Please design the lid for the top of the vertical axis. It closes the housing, clears the belt drive and takes the upper end stop.

Datum: the housing's top face, its rear face and its centreline. The housing is 92 mm wide and 58 mm deep, with M3 screw ports at ±41 across, 4 forward, and ±42 across, 50 forward.

A pulley on the screw, 48 forward, stands 4.5 mm above the top face. Its belt loop is 20.8 mm wide and runs out over the rear face.

A stop post hangs under the lid, 31 left and 31 forward, held by an M4 screw from below that enters 5 mm. If the axis overruns, it pushes up with about 1.4 kN.

A front cover, 71.6 mm wide inside, has its inner face 80.8 forward. It is held by two M3 screws, ±15 across and 5 above the top face. 200 a year.

The stop's blow decides the build: a folded sheet lid would spring, so I mill the cap from 10 mm 6061-T6 plate.

The post stands near one corner, so the four M3 screws share unevenly. The nearest takes about 1.4 x 0.87 x 0.59 = 0.72 kN, which an M3 stainless screw bears. Their heads sit in counterbores 4 mm deep, with 6 mm of metal under them.

The pocket for pulley and belt is 28 mm wide and 6 mm deep, open to the rear. That leaves 1.5 mm over the pulley, 3.6 mm beside the belt and a 4 mm roof. The post's M4 thread lies outside it in full thickness and stays blind, so the top is closed.

In front the outline narrows to 71 mm, to fit inside the cover, and reaches forward to its face. The 10 mm edge takes the cover's two M3 threads.

The part in CadQuery (millimetres):

```python
"""Z top cap. The housing's top face is at z = 171, its rear face at y = 0 and its centreline at x = 0; forward is -Y, left is -X."""

import math
import cadquery as cq

SIDES = (-1, 1)
PITCH = {3: 0.5, 4: 0.7}
CLEARANCE = {3: 3.4}
COUNTERBORE = {3: 6}

COVER_T = 1.2
Z_HALF = 46
Z_DEPTH = 58
Z_SPAN = (-109, 171)
Z_CAP_T = 10
Z_TOP = Z_SPAN[1] + Z_CAP_T
Z_COVER_Y = (-82, -71)
Z_STROKE, Z_OVERTRAVEL, SLIDE_Z, SLIDE_HALF = (-41, 59), 2, 15, 50
BUFFER_H = 8
POST_NECK = 3
POST_AT = (-31, -31)
POST_HEIGHT = Z_SPAN[1] - SLIDE_Z - (Z_STROKE[1] + Z_OVERTRAVEL) - SLIDE_HALF - BUFFER_H + POST_NECK
SCREW_Y = -48
Z_PORTS = [(s * x, y) for s in SIDES for x, y in ((41, -4), (42, -50))]


def tap(plane, points, d, length, grip):
    """Tapped holes for screws, blind with room for the tap, going in against the plane's normal."""
    pitch = PITCH[d]
    depth = math.ceil(2 * (length - grip + 1.6 * pitch)) / 2
    thread = cq.Workplane(plane).pushPoints(points).circle(d / 2).extrude(-depth)
    drill = cq.Workplane(plane).pushPoints(points).circle((d - pitch) / 2).extrude(-depth - 2 * pitch)
    return thread.union(drill)


front = Z_COVER_Y[0] + COVER_T
half = [(Z_HALF, 0), (Z_HALF, -Z_DEPTH), (35.5, -Z_DEPTH), (35.5, front)]

part = (
    cq.Workplane("XY", origin=(0, 0, Z_SPAN[1]))
    .polyline(half + [(-x, y) for x, y in reversed(half)])
    .close()
    .extrude(Z_CAP_T)
)
inner_corners = cq.selectors.BoxSelector((-36, -Z_DEPTH - 1, Z_SPAN[1]), (36, -Z_DEPTH + 1, Z_TOP))
part = part.edges("|Z").edges(inner_corners).fillet(3.2)
part = part.edges("|Z and >Y").fillet(1)
part = part.edges("|Z and <Y").fillet(2)

# room for pulley and belt
pocket = (
    cq.Workplane("XY", origin=(0, SCREW_Y - 14, Z_SPAN[1]))
    .box(28, 20 - (SCREW_Y - 14), Z_CAP_T - 4, centered=(True, False, False))
    .edges("|Z")
    .fillet(10)
)
part = part.cut(pocket)

# stop post screw, M4x45
post_plane = cq.Plane(origin=(*POST_AT, Z_SPAN[1]), xDir=(1, 0, 0), normal=(0, 0, -1))
part = part.cut(tap(post_plane, [(0, 0)], 4, 45, POST_HEIGHT))

# top cap screws, M3x12
part = (
    part.copyWorkplane(cq.Workplane("XY", origin=(0, 0, Z_TOP)))
    .pushPoints(Z_PORTS)
    .cboreHole(CLEARANCE[3], COUNTERBORE[3], 4)
)

# cover screws, M3x6
cover_plane = cq.Plane.named("XZ", origin=(0, front, Z_TOP - Z_CAP_T / 2))
part = part.cut(tap(cover_plane, [(-15, 0), (15, 0)], 3, 6, COVER_T))

result = part
```
